Please design the shell between a servo motor's stator and its encoder. Take z rearward from its front face, y up.

The stator core, 34.96 mm across, enters 1.75 mm in front. The brake's steel body, 34.36 across, starts at z 15 and steps down to 30 at z 35.7. It carries the rear bearing, so it must run true to the core; the rotor's air gap is 0.25. The encoder's base, 32.8 across, sits against the step at z 35.7; its seal lies at z 36.7.

M2 screws enter at x ±9.5, y ±16.5: 8 mm deep in front, 3.1 behind. On top, at y 19, a sealed cover 22 wide has M2 screws at z 3.1, x ±7, and at z 32.7, x 0, the last reaching the brake body. Under it go two plugs, 7.8 across × 2.4 at z 7.55 and 5 along × 2.4 at z 20.5, and an M2 earth screw at z 23.5, x −5.8.

Stay within 20 mm of the axis each way. Yearly need: 20,000.

Alignment matters most, so both inner seats are bored in one set-up. I start from an extruded 6063-T6 profile, which gives the 38 mm round, the screw lobes and a flat top for the cover without milling. That flat is 19 mm wide, so the edges of the 22 mm cover lie over the lobes' rounding, up to 0.5 mm lower, and its gasket must be moulded to follow them.

The bores get smaller toward the rear, so one tool reaches them all from the front: 35 mm for 2.1 mm to centre the core, then 34.4 mm for the brake body, which is bonded in. A lip 1 mm long with a 33 mm bore stops that body's step at z 35.7. The side walls are 1.8 mm.

The plugs drop through round-ended windows, 9.6 × 3.2 and 7 × 3.2 mm. The end threads sit in the lobes. At x ±7 there is only 3.3 mm of metal over the bore, so those cover threads break through, and locking compound has to seal them. The rear cover screw passes through a 2.2 mm hole into the brake body.

The model, in build123d:

```python
"""Brake housing. The power cover's rear screw passes through it into the magnet body.

z = 0 is the housing's front face. Names that end in _AT are stations along the shaft, measured rearward from the motor's mounting face; the housing starts at station 30.5.
"""

import math
from build123d import *

LEAD_IN = 0.3  # chamfer on seats and spigots
PITCH = {2: 0.4, 2.5: 0.45, 3: 0.5}
M2_CLEAR = 2.2
BODY_R = 19
LOBE_X, LOBE_Y, LOBE_R, LOBE_BLEND = 9.5, 16.5, 2.5, 2
TIE_SPOTS = [(sx * LOBE_X, sy * LOBE_Y) for sy in (1, -1) for sx in (1, -1)]
STATOR_AT, HOUSING_AT, HOUSING_END_AT = 14, 30.5, 67.2
SEAM = 0.12  # the housing's front edge is broken
CORE_SEAT_D, CORE_SEAT_L = 35, 2.1  # the stator's core stands out of its frame at both ends, and centres bracket and housing
BRAKE_SEAT_D, LIP_D, LIP_L = 34.4, 33, 1  # the brake's magnet body is bonded in the housing, against a lip at its rear end
LAMINATIONS = 40
LAMINATION_T = 0.5
FRAME_L, CORE_L = HOUSING_AT - STATOR_AT, LAMINATIONS * LAMINATION_T
CORE_MIDDLE_AT = STATOR_AT + FRAME_L / 2
CORE_END_AT = CORE_MIDDLE_AT + CORE_L / 2
POST_H = 3.6
RING_BOARD_T = 1
RING_BOARD_AT = CORE_END_AT + POST_H
PHASE_PLUG_SIZE = (7.8, 6.4, 2.4)
BRAKE_PLUG_AT = 51
HOOD_LEAN = 9.5
WEDGE_AT = 22.2
WEDGE_SCREWS = [(11.4, 7, 3.5), (11.4, -7, 3.5), (41, 0, 3)]  # x, y and the height of the head's seat
WINDOW_AT = RING_BOARD_AT + RING_BOARD_T + PHASE_PLUG_SIZE[2] / 2
WINDOW_W, PHASE_WINDOW_L, BRAKE_WINDOW_L, WINDOW_DEEP = 3.2, 9.6, 7, 3  # for the two plugs, through the housing's top
EARTH_AT = 54
EARTH_Y = -5.8
TIE_THREAD_L, COVER_THREAD_L, TOP_THREAD_L = 9, 4.5, 5.4
FORWARD = Rot(180, 0, 0)  # turns a screw to go in from the front
BELOW = (Align.CENTER, Align.CENTER, Align.MAX)


def tan(angle):
    return math.tan(math.radians(angle))


def drilled_depth(size, thread):
    """A blind hole is drilled three pitches deeper than its thread."""
    return thread + 3 * PITCH[size]


def tapped_hole(size, thread):
    """A blind thread at each of the current locations, pointing to -z."""
    Cylinder(size / 2, thread, align=BELOW, mode=Mode.SUBTRACT)
    Cylinder((size - PITCH[size]) / 2, drilled_depth(size, thread), align=BELOW, mode=Mode.SUBTRACT)


def section(corners, plane=Plane.XZ):
    """A polygon of corners (x, y) and rounded corners (x, y, radius); on XZ, the half section of a round piece."""
    radii = {corner[:2]: corner[2] for corner in corners if corner[2:] and corner[2]}
    with BuildSketch(plane) as sketch:
        with BuildLine():
            Polyline(*[corner[:2] for corner in corners], close=True)
        make_face()
        for radius in sorted(set(radii.values())):
            fillet([v for v in sketch.vertices() if any(r == radius and math.dist((v.X, v.Y), spot) < 1e-5 for spot, r in radii.items())], radius)
    return sketch.sketch


def body_outline(plane, radius=BODY_R, lobe=LOBE_R, hood=False):
    """The round body, flat above and below between its lobes. With hood, the upper flanks lean in and run on upward."""
    with BuildSketch(plane) as outline:
        Circle(radius)
        Rectangle(2 * radius + 2, 2 * LOBE_Y - 1, mode=Mode.INTERSECT)
        RectangleRounded(2 * (LOBE_X + lobe), 2 * (LOBE_Y + lobe), lobe)
        if hood:
            low, high = (LOBE_X + lobe - (y - LOBE_Y) * tan(HOOD_LEAN) for y in (10, 35))
            with Locations((0, 10)):
                Rectangle(2 * low, 25, align=(Align.CENTER, Align.MIN), mode=Mode.SUBTRACT)
                Trapezoid(2 * low, 25, 90 - HOOD_LEAN, align=(Align.CENTER, Align.MIN))
            Circle(radius)
        fillet([v for v in outline.vertices() if abs(math.hypot(v.X, v.Y) - radius) < 1e-4 and LOBE_X + 1 < abs(v.X) < radius - 1], LOBE_BLEND)
    return outline.sketch


def housing_bore():
    """Half section of the brake housing's inside, from its front to its rear."""
    core, bore, lip, length = CORE_SEAT_D / 2, BRAKE_SEAT_D / 2, LIP_D / 2, HOUSING_END_AT - HOUSING_AT
    return [(core + 0.2, 0), (core, 0.2), (core, CORE_SEAT_L), (bore, CORE_SEAT_L + LEAD_IN), (bore, length - LIP_L), (lip, length - LIP_L), (lip, length)]


def plug_windows(plane):
    """One window for the phases' plug and one for the brake's; x is the station."""
    with BuildSketch(plane) as windows:
        with Locations((WINDOW_AT, 0)):
            SlotOverall(PHASE_WINDOW_L, WINDOW_W, rotation=90)
        with Locations((BRAKE_PLUG_AT, 0)):
            SlotOverall(BRAKE_WINDOW_L, WINDOW_W)
    return windows.sketch


*FRONT_WEDGE_SPOTS, REAR_WEDGE_SPOT = [(WEDGE_AT + x, y) for x, y, _ in WEDGE_SCREWS]  # station and y of the power cover's screws

length = HOUSING_END_AT - HOUSING_AT
top = Plane((0, BODY_R, -HOUSING_AT), x_dir=(0, 0, 1), z_dir=(0, 1, 0))  # x is the station
with BuildPart() as housing:
    extrude(body_outline(Plane.XY), length)
    chamfer(housing.edges().group_by(Axis.Z)[0], SEAM)
    revolve(section([(0, 0), *housing_bore(), (0, length)]), Axis.Z, mode=Mode.SUBTRACT)
    with Locations(*[Pos(x, y, 0) * FORWARD for x, y in TIE_SPOTS]):
        tapped_hole(2, TIE_THREAD_L)
    with Locations(*[(x, y, length) for x, y in TIE_SPOTS]):
        tapped_hole(2, COVER_THREAD_L)
    extrude(plug_windows(top), -WINDOW_DEEP, mode=Mode.SUBTRACT)
    with Locations(top):
        with Locations((EARTH_AT, EARTH_Y), *FRONT_WEDGE_SPOTS):
            tapped_hole(2, TOP_THREAD_L)
        with Locations(REAR_WEDGE_SPOT):
            Hole(M2_CLEAR / 2, WINDOW_DEEP)

result = housing.part
```
